With wet fingers, the user turns this control 30° either way from upright to choose steam or hot water on an espresso machine. It sits on a rotary switch behind a vertical side panel: a 6 mm shaft, with a flat on top that leaves 4.5 mm, the flat running from 7.5 to 17.5 mm outside the panel's face. The switch's M10 bush stands out 5.5 mm, with a nut 14 mm across flats and 2.5 mm thick. The control may project 30 mm at most, must hide bush and nut, and must come off for service; 60,000 are made a year.

A hollow cap, injection-moulded in ABS, does this job. It is 45 mm across for grip and 19.5 mm deep, and it runs 1 mm off the panel, so it projects 20.5 mm. The 2.5 mm wall leaves room inside for the nut.

A 10 mm hub hangs from the cap's top and stops 8 mm from the panel, clear of the bush. Its bore is 6.3 mm with a flat, so the cap goes on one way only.

An M3 set screw enters a boss on the hub from below and presses the shaft up against the flat, which takes out the play. A 3.2 mm hole in the rim lets the key through, on the side the user doesn't see. A groove 1.5 mm wide on the face marks the position.

The part in FreeCAD (millimetres):

```python
"""Knob."""

from math import radians, tan

import FreeCAD as App
import Part
from FreeCAD import Vector

WALL = 2.5
DRAFT = 0.6

KNOB_D = 45
KNOB_L = 19.5
SET_SCREW = Vector(0, -11, 15.5)  # in the knob, from below


def drawn_in(height):
    """How far the draft moves a face inwards over a height."""
    return height * tan(radians(DRAFT))


def block_down(x, y, z, width, length, height):
    """A block that hangs from z, centred on x and y, and narrows downwards."""
    d = drawn_in(height)
    w, l = width / 2, length / 2
    block = Part.makeWedge(-w, 0, -l, -l + d, -w + d, w, height, l, l - d, w - d)
    block.Placement = App.Placement(Vector(x, y, z), App.Rotation(Vector(1, 0, 0), -90))
    return block


def rounded_cone(r, z, height, fillet):
    """A cone that stands on z, 0.4 smaller in radius at the top, with its top edge rounded."""
    cone = Part.makeCone(r, r - 0.4, height, Vector(0, 0, z))
    rim = [e for e in cone.Edges if e.CenterOfMass.z > z + height - 0.01]
    return cone.makeFillet(fillet, rim)


def knob_moulding():
    """z = 0 is the panel's inner face, and z = 2.5 its outer face, from which the brief measures; y points up."""
    r, low = KNOB_D / 2, WALL + 1
    top = low + KNOB_L
    knob = rounded_cone(r, low, KNOB_L, 4)
    knob = knob.cut(rounded_cone(r - WALL, low, KNOB_L - WALL, 1.5))  # inside corner

    depth = top - WALL - 10.5
    d = drawn_in(depth)
    post = Part.makeCone(5, 5 - d, depth, Vector(0, 0, top - WALL), Vector(0, 0, -1))
    # boss for the set screw
    boss = block_down(0, -7.1, top - WALL, 6, 7.6, top - WALL - 12)

    # for a 6 mm shaft with a flat at 4.5
    shaft_r, flat = 3.15, 1.65
    shaft = Part.makeCone(shaft_r, shaft_r - d, depth, Vector(0, 0, 10.5))
    below_flat = Part.Face(Part.makePolygon([
        Vector(-5, -5, 10.5),
        Vector(-5, flat, 10.5),
        Vector(-5, flat - d, top - WALL),
        Vector(-5, -5, top - WALL),
        Vector(-5, -5, 10.5),
    ])).extrude(Vector(10, 0, 0))
    shaft = shaft.common(below_flat)
    index = block_down(0, 13, top, 1.5, 10, 0.4)

    return knob.fuse(post).fuse(boss).removeSplitter().cut(shaft).cut(index)


screw_hole = Part.makeCylinder(3 / 2, 9, SET_SCREW, Vector(0, 1, 0))
access_hole = Part.makeCylinder(3.2 / 2, 7, SET_SCREW - Vector(0, 5, 0), Vector(0, -1, 0))

result = knob_moulding().cut(screw_hole).cut(access_hole).removeSplitter()
Part.show(result)
```
